Glass sheets lie on this part while a die lays a wet film, 10 to 80 µm thick, from a gap of about 0.1 mm. Its top must be flat within 5 µm and stay so. Datum: its middle.

- Sheets: 100 x 100 to 300 x 300 mm, centred, held by suction at -0.8 bar.
- Below: an aluminium carrier with three seats, 24 across, at (-93, -138), (-93, 138) and (132, 0). It grows with warmth and must not bend the top.
- The carrier has M4 threads at x ±150, y -150, 0 and 150. Their mouths, on which the screws' shoulders stand, lie 3 mm below the seats.
- A suction plate hangs under the middle on four M4 screws, 96 mm square. Its pocket is 96 mm across.
- Room: a deck opening 338 mm square, sealed with soft tape.
- Load: 200 N from a hand at the middle.
- Strong solvents; knocks from glass and tools.
- 60 a year.

Granite laps flat, doesn't rust, and a knock raises no burr under the glass. The block is 336 mm square and 40 mm thick, sawn, drilled and lapped on both faces. A 1 mm bevel keeps the upper edges from chipping.

A hand's 200 N bends it between the seats with 10,900 N mm. On a section of 324 x 40 mm that is 0.13 MPa, very little even for stone.

Nine suction holes of 4 mm, at a pitch of 30, span 64 mm. A 100 mm sheet covers them all, and they open into the suction plate's pocket.

Six stepped holes take shoulder screws with springs, which press the stone on its seats yet let the carrier slip beneath it. They are 10 mm wide for the upper 23 mm, and 6 mm below. This leaves room above the heads for plugs under the sheet's corners.

Stone holds no fine thread, so four holes of 8 mm in the underside take bonded M4 inserts.

CAD program (FreeCAD, mm):

```python
"""Chuck. The origin is the middle of the underside, 40 below the brief's datum; z points up."""

import FreeCAD as App
import Part
from FreeCAD import Vector

SIDES = (-1, 1)
CHUCK = 336
CHUCK_SCREWS_AT = 150
CHUCK_T = 40
VACUUM_HOLE, VACUUM_PITCH, CHUCK_BORE = 4, 30, 10
SPUR_DEEP = 3
HOLD_L = 35
HOLD_HOLE = 6
HOLD_FITTED = 15
HOLD_SPRING_Z = HOLD_L - SPUR_DEEP - HOLD_FITTED
PLENUM_HOLES = 96
INSERT_L = 12
INSERT_SUNK = 0.5
INSERT_HOLE = 8
CHUCK_BEVEL = 1


def about(middle, size):
    """The two ends of a size that is centred on middle."""
    return middle - size / 2, middle + size / 2


def row(middle, pitch, count):
    return [middle + pitch * (k - (count - 1) / 2) for k in range(count)]


def bore(points, z, diameter, depth):
    """Cylinders that rise from z at each point, to be cut away."""
    return [Part.makeCylinder(diameter / 2, depth, Vector(x, y, z)) for x, y in points]


HOLD_DOWNS = [(s * CHUCK_SCREWS_AT, y) for s in SIDES for y in row(0, CHUCK_SCREWS_AT, 3)]
PLENUM_PATTERN = [(x, y) for x in about(0, PLENUM_HOLES) for y in about(0, PLENUM_HOLES)]
VACUUM_PATTERN = [(x, y) for x in row(0, VACUUM_PITCH, 3) for y in row(0, VACUUM_PITCH, 3)]

chuck = Part.makeBox(CHUCK, CHUCK, CHUCK_T, Vector(-CHUCK / 2, -CHUCK / 2, 0))
top_edges = [e for e in chuck.Edges if abs(e.CenterOfMass.z - CHUCK_T) < 1e-6]
chuck = chuck.makeChamfer(CHUCK_BEVEL, top_edges)

holes = bore(VACUUM_PATTERN, 0, VACUUM_HOLE, CHUCK_T)
holes += bore(HOLD_DOWNS, 0, HOLD_HOLE, CHUCK_T)
holes += bore(HOLD_DOWNS, HOLD_SPRING_Z, CHUCK_BORE, CHUCK_T - HOLD_SPRING_Z)
holes += bore(PLENUM_PATTERN, 0, INSERT_HOLE, INSERT_SUNK + INSERT_L)
for hole in holes:
    chuck = chuck.cut(hole)

result = chuck
Part.show(result)
```
